We need the side member of the frame under half a table tennis table. Measure from the joint between the halves and from the table's outer edge. The first 36 mm from the joint must stay clear for the net clamp and a 4 mm thick end cover; the room ends at 1,371 mm. Cross rails, 20 wide and 30 deep, butt against the inner face, 20 mm in from the edge, at 185, 1,215 and 1,361 mm. Leg brackets, 45.6 mm wide, are welded to the same face at 249.5 and 1,150.5 mm.

The 16 mm board above has pilots at 143, 513, 893 and 1,263 mm, 13 mm in from the edge, for 3.9 x 13 pan-head screws with 7.4 mm heads, driven from below. A corner cap takes a 4 mm blind rivet from below at 1,343 mm, 10 mm in. Somebody may sit midway between the brackets: 800 N. It's used indoors, must stay light, and serves either side of the table. 20,000 a year.

The load sets the section. Between the brackets' near edges the span is 855 mm, so 800 N gives 171 Nm. Stock tube of 20 x 30 x 1 mm has a section modulus of about 767 mm³, which makes 223 MPa: under the 235 of S235 even before the board helps. Its 30 mm depth also matches the cross rails for welding.

The tube is sawn to 1,334 mm, which leaves the 36 mm at the joint free. Each screw passes a 9 mm hole in the lower wall and bears on the upper wall round a 5.5 mm hole. That hole gives the 3.9 mm screw float to find its pilot after welding. No hole falls at mid-span, where the rail bends most.

The hole pattern is symmetrical about the middle, 4.3 mm cap-rivet holes included, so one part serves both sides, turned end for end. It is powder coated after the frame is welded.

The model, in FreeCAD:

```python
"""Side rail. The origin is the tube's middle, 703 mm from the joint and 10 mm in from the table's edge; Y points inward, Z up."""

import FreeCAD as App
import Part
from FreeCAD import Vector

HALF_L = 1370
BAND_T = 1
END = HALF_L + BAND_T
RAIL_W, RAIL_H, TUBE_R = 20, 30, 2
RAIL_WALL = 1
CLAMP_GAP = 36  # the side rails stop short of the net line, to let the clamp in
SIDE_RAIL_L = HALF_L - CLAMP_GAP
SIDE_RAIL_X = CLAMP_GAP + SIDE_RAIL_L / 2
SIDE_SCREWS = (190, 560)
SCREW_OFFSET = 3
ACCESS_HOLE = 9
APRON_HOLE = 5.5  # the welding jig pins rails and brackets by these holes, whose float takes up what the seams pull
CAP_RIVET, CAP_RIVET_HOLE = 28, 4.3  # for 4 mm blind rivets, with room for the coat
SIDES = (-1, 1)
SIDE_CAP_HOLES = [s * (END - CAP_RIVET - SIDE_RAIL_X) for s in SIDES]


def rail_holes(screws):
    return [(s * x, SCREW_OFFSET) for s in SIDES for x in screws]


def rounded_bar(length, width, height, radius):
    bar = Part.makeBox(length, width, height, Vector(-length / 2, -width / 2, -height / 2))
    edges = [e for e in bar.Edges if abs(e.tangentAt(e.FirstParameter).x) > 0.5]
    return bar.makeFillet(radius, edges)


length = SIDE_RAIL_L
screws = SIDE_SCREWS
cap_holes = SIDE_CAP_HOLES

bore = rounded_bar(length, RAIL_W - 2 * RAIL_WALL, RAIL_H - 2 * RAIL_WALL, TUBE_R - RAIL_WALL)
tube = rounded_bar(length, RAIL_W, RAIL_H, TUBE_R).cut(bore)

up, down = Vector(0, 0, 1), Vector(0, 0, -1)
holes = [Part.makeCylinder(APRON_HOLE / 2, RAIL_H, Vector(x, y, 0), up) for x, y in rail_holes(screws)]
holes += [Part.makeCylinder(ACCESS_HOLE / 2, RAIL_H, Vector(x, y, 0), down) for x, y in rail_holes(screws)]
holes += [Part.makeCylinder(CAP_RIVET_HOLE / 2, RAIL_H, Vector(x, 0, 0), down) for x in cap_holes]

result = tube.cut(holes)
Part.show(result)
```
